This is the left half of the shell round a robot's elbow, on the side that patients see. The datum is the elbow axis where it crosses the parting plane: x forward, y left, z up.

- The right half meets it at y 0, along an outline about 720 mm long and 345 mm high.
- At x 385 both halves end in a ring 180 mm across, centred at z 140, against the rolling forearm.
- An 80 mm square motor at x −76, z 44 reaches y 150.
- Two high-voltage cables leave downward near x 20 and x 64, at y 38. Their plugs are 34 mm across and must pass; rubber grommets close the holes afterwards.
- No screw heads may show on this side. Posts and strips for joining the halves are separate pieces, bonded inside.
- White, wipeable, flame class V-0. 120 a year.

The motor sets the depth. The shell bulges to 168 mm beside it and then tapers forward into a half round of 90 mm radius at the forearm. It ends 1 mm short of the ring's plane and 0.5 mm short of the parting.

I form it from 6 mm ABS V0 sheet over a single plug. The shell has about 1.8 times the area of its outline, so the sheet thins to about 3.3 mm on average, against the 3 mm wall that is drawn; a 3 mm sheet would end near 1.7 mm. It draws straight to the left, and the rims flare slightly so that it releases. An injection mould for a part 720 mm long would be hard to repay at 120 a year.

There are no screw holes: the bonded posts take screws from the other half. The only openings are two 36 mm holes in the floor, which pass the 34 mm plugs. They are drilled at the angle of the curved floor so that the grommets seat squarely.

Two shallow steps, 5.5 mm each, run along the side and fade out toward the front.

CAD program (FreeCAD, mm):

```python
"""Elbow cover left."""

import math
import FreeCAD as App
import Part
from FreeCAD import Vector

FOREARM_Z = 140
WALL = 3  # covers
SEAM = 0.5  # each half stops this far from the parting


def smooth(rows):
    """A function of the first column that runs through the rows and never overshoots them."""
    xs = [r[0] for r in rows]
    rates = [[(v - u) / (b[0] - a[0]) for u, v in zip(a[1:], b[1:])] for a, b in zip(rows, rows[1:])]
    slopes = [rates[0], *([2 * p * q / (p + q) if p * q > 0 else 0 for p, q in zip(a, b)] for a, b in zip(rates, rates[1:])), rates[-1]]

    def at(x):
        k = min(max(sum(v <= x for v in xs) - 1, 0), len(xs) - 2)
        h = xs[k + 1] - xs[k]
        t = min(max((x - xs[k]) / h, 0), 1)
        return [(1 + 2 * t) * (1 - t) ** 2 * a + t * (1 - t) ** 2 * h * p + t * t * (3 - 2 * t) * b + t * t * (t - 1) * h * q
                for a, b, p, q in zip(rows[k][1:], rows[k + 1][1:], slopes[k], slopes[k + 1])]
    return at


def lesser(a, b, blend):
    """The lesser of two sizes, with the corner between them rounded."""
    return min(a, b) - max(blend - abs(a - b), 0) ** 3 / (6 * blend ** 2)


def ramp(value, width):
    """0 before an edge and 1 behind it, with a soft step of that width between."""
    t = min(max(value / width + 0.5, 0), 1)
    return t * t * (3 - 2 * t)


def spaced(line, count):
    """So many points at even steps along a line of points."""
    run = [0]
    for a, b in zip(line, line[1:]):
        run.append(run[-1] + math.dist(a, b))
    points, i = [], 1
    for k in range(count):
        s = run[-1] * k / (count - 1)
        while i < len(run) - 1 and run[i] <= s:
            i += 1
        t = (s - run[i - 1]) / (run[i] - run[i - 1])
        points.append(tuple(u + (v - u) * t for u, v in zip(line[i - 1], line[i])))
    return points


def faired(line):
    """The line with its tight turns eased; its ends stay."""
    return [line[0], *(tuple((a + 4 * b + c) / 6 for a, b, c in zip(*line[k - 1:k + 2])) for k in range(1, len(line) - 1)), line[-1]]


ELBOW_STEPS = ((97, -258, 0.33), (47, -222, 0.38))  # height of each step on the left side, where it turns down at the back, and its slope there


def elbow_steps(x, z, depth):
    fade = ramp(120 - x, 170) * ramp(depth - 55, 90)
    for top, back, slope in ELBOW_STEPS:
        depth -= 5.5 * fade * ramp(-lesser(top - z, 0.9 * (x - back - slope * (z - top)), 50), 14)
    return depth


ROLL_SEAM, ROLL_R = 385, 90  # where the forearm's cover meets the elbow's, and their radius there
ELBOW_ROWS = (  # x, bottom, top, left depth and fullness
    (-336, -24, 50, 104, 3.6), (-290, -50, 116, 122, 3.4), (-245, -72, 182, 140, 3.3), (-200, -90, 234, 154, 3.2),
    (-70, -104, 242, 168, 3), (40, -97, 243, 160, 2.8), (110, -72, 242, 144, 2.65), (190, -22, 239, 122, 2.45),
    (285, 32, 234, 100, 2.2), (ROLL_SEAM - 1, FOREARM_Z - ROLL_R, FOREARM_Z + ROLL_R, ROLL_R, 2))
FIRST, LAST = ELBOW_ROWS[0][0], ELBOW_ROWS[-1][0]
START = (26, 2.2)  # length and fullness of the rounded start
NET = (100, 76)  # points along and around the skin


def section(along):
    """The outline of the skin at one place, from rim to rim, as (along, across, depth)."""
    sizes, reach = smooth(ELBOW_ROWS), min(20, (along - FIRST) / 2, (LAST - along) / 2)
    low, high, depth, n = (sum(v) / 7 for v in zip(*(sizes(along + reach * k / 2) for k in range(-3, 4))))
    into, m, line = 0, 2, []
    if along - FIRST < START[0]:
        into, m = 1 - (along - FIRST) / START[0], START[1]
    for k in range(241):
        turn = math.pi * k / 240
        rise = (1 - into ** n) * math.sin(turn) ** 2 if 0 < k < 240 else 0
        wide = math.copysign(max((1 - rise) ** (m / n) - into ** m, 0) ** (1 / m), math.cos(turn))
        line.append((along, (low + high - wide * (high - low)) / 2, depth * rise ** (1 / n)))
    return [(a, b, elbow_steps(a, b, d) if d > 0.01 else 0) for a, b, d in spaced(line, 4 * NET[1])]


def skin_net(inset=0):
    """Points on the skin, or on the face that lies inset under it. The rims flare a little, for draft."""
    a = FIRST + START[0]
    places = [a - START[0] * math.cos(math.radians(t)) ** (2 / START[1]) for t in range(4, 89, 2)]
    places += [a + (LAST - a) * k / 200 for k in range(201)]
    fine = [spaced(section(x), NET[1]) for x in places]
    net = [faired(spaced(row, NET[1])) for row in zip(*(faired(spaced(column, NET[0])) for column in zip(*fine)))]
    out = []
    for i, row in enumerate(net):
        out.append([])
        for j, point in enumerate(row):
            u = Vector(*net[min(i + 1, len(net) - 1)][j]) - Vector(*net[max(i - 1, 0)][j])
            v = Vector(*row[min(j + 1, len(row) - 1)]) - Vector(*row[max(j - 1, 0)])
            moved = Vector(*point) + u.cross(v).normalize() * (1.2 * max(1 - point[2] / 40, 0) ** 2 - inset)
            out[i].append((moved.x, moved.y, moved.z if 0 < j < len(row) - 1 else -0.3 * bool(inset)))
    start = sum(p[0] for p in out[0]) / len(out[0])
    for k, place in ((0, start), (-1, LAST + 0.3 * bool(inset))):
        out[k] = [(place, *p[1:]) for p in out[k]]
    # one more section close to the blunt start keeps it fair
    close = [tuple(0.9 * u + 0.1 * v for u, v in zip(a, b)) for a, b in zip(*out[:2])]
    return [out[0], close, *out[1:]]


def lofted(net):
    """The solid between a net of points and the planes of its rim and its ends."""
    wires = []
    for row in net:
        points = [Vector(a, SEAM + d, b) for a, b, d in row]
        curve = Part.BSplineCurve()
        curve.interpolate(Points=points, Parameters=[float(k) for k in range(len(points))])
        wires.append(Part.Wire([curve.toShape(), Part.makeLine(points[-1], points[0])]))
    body = Part.makeLoft(wires, True, False, False, 8)
    ends = [f for f in body.Faces if isinstance(f.Surface, Part.Plane)]
    rim, skin = sorted((f for f in body.Faces if isinstance(f.Surface, Part.BSplineSurface)), key=lambda f: f.CenterOfMass.y)
    flat = Part.makeFace(rim.OuterWire, "Part::FaceMakerBullseye").Faces[0]
    if flat.normalAt(0, 0).y > 0:  # the rim faces the parting
        flat.reverse()
    return Part.Solid(Part.Shell([skin, flat, *ends]))


def skin_shell():
    """Half a cover, of even thickness."""
    return lofted(skin_net()).cut(lofted(skin_net(WALL)))


def hole(d, depth, above=0):
    """A plain hole from z = 0 up into the cover."""
    return Part.makeCylinder(d / 2, depth + above, Vector(0, 0, -above))


OUTLET_HOLE = 36
ELBOW_OUTLETS = [
    App.Placement(Vector(x, 38, z), App.Rotation(Vector(1, 0, 0), lean) * App.Rotation(Vector(0, 1, 0), -slope))
    for x, z, lean, slope in ((20, -97.4, 5, 7), (64, -88.2, 6, 17))]

cover = skin_shell()
for place in ELBOW_OUTLETS:
    cover = cover.cut(hole(OUTLET_HOLE, 7, 3).transformed(place.toMatrix()))

result = cover
Part.show(result)
```
